A garden table's leg heads are gripped between two bars under the top; this is the outer one, which the buyer fits last. Datum: the underside of the top on the table's centreline.

- Two legs, 50 mm thick, lie against its inner side. Their thickness changes by 1 mm either way with the weather, and the grip must follow.
- Two M8 x 130 carriage bolts run through it at x = ±160 mm, 25 mm below the top. Their necks are 8 mm square and 5 mm long.
- The far washer seats 75 mm beyond this bar's inner side. Washer and nut need 9 mm, plus some thread to spare.
- The bolts must stay in the bar in transit, and must not turn when the nuts are tightened.
- It helps to carry the top: 400 N at x = 380 mm, the table's side.
- It may hang down 90 mm at most.
- Outdoors; 2,000 a year.

To follow the legs, the bar must be free to move, so it has no screws into the top and hangs on its two bolts alone.

It is pressure-treated spruce, 40 x 50 mm, cut from moulded stock. The 50 mm height puts the bolts at mid-height with the bar's upper side against the top. The 40 mm thickness leaves 130 − 40 − 75 = 15 mm of bolt for washer and nut, 6 mm of it spare.

The only holes are two of 8.5 mm, drilled in a jig. A neck 8 mm square measures 11.3 mm over its corners, so these bite into the wood when the bolt is hammered home. That holds the bolt and stops it turning.

With the ends bevelled at 45 degrees, the bar is 710 mm long at the top and supports the outer boards. The edge load gives 400 N x 220 mm = 88 N·m at a bolt, or about 5 MPa.

The part in FreeCAD (millimetres):

```python
"""Clamp batten, the way up it hangs. The origin is the bar's middle, 25 mm below the underside of the top."""

import math

import FreeCAD as App
import Part
from FreeCAD import Vector

FRAME_EASE = 3
BATTEN_L, BATTEN_W, BATTEN_H = 660, 40, 50  # length at half height
BATTEN_BEVEL = 45
BOLT_X = 160
NECK_HOLE = 8.5


def batten_blank():
    length = BATTEN_L + 2 * BATTEN_H
    bar = Part.makeBox(
        length, BATTEN_W, BATTEN_H,
        Vector(-length / 2, -BATTEN_W / 2, -BATTEN_H / 2),
    )
    long_edges = [e for e in bar.Edges if abs(e.tangentAt(e.FirstParameter).x) > 0.99]
    bar = bar.makeFillet(FRAME_EASE, long_edges)
    run = BATTEN_H * math.tan(math.radians(BATTEN_BEVEL))
    points = [
        Vector(-BATTEN_L / 2 + run, -BATTEN_W, -BATTEN_H),
        Vector(BATTEN_L / 2 - run, -BATTEN_W, -BATTEN_H),
        Vector(BATTEN_L / 2 + run, -BATTEN_W, BATTEN_H),
        Vector(-BATTEN_L / 2 - run, -BATTEN_W, BATTEN_H),
    ]
    profile = Part.Face(Part.makePolygon(points + points[:1]))
    bevelled = profile.extrude(Vector(0, 2 * BATTEN_W, 0))
    return bar.common(bevelled)


bolt_holes = [
    Part.makeCylinder(NECK_HOLE / 2, 2 * BATTEN_W, Vector(x, -BATTEN_W, 0), Vector(0, 1, 0))
    for x in (-BOLT_X, BOLT_X)
]

result = batten_blank().cut(bolt_holes)
Part.show(result)
```
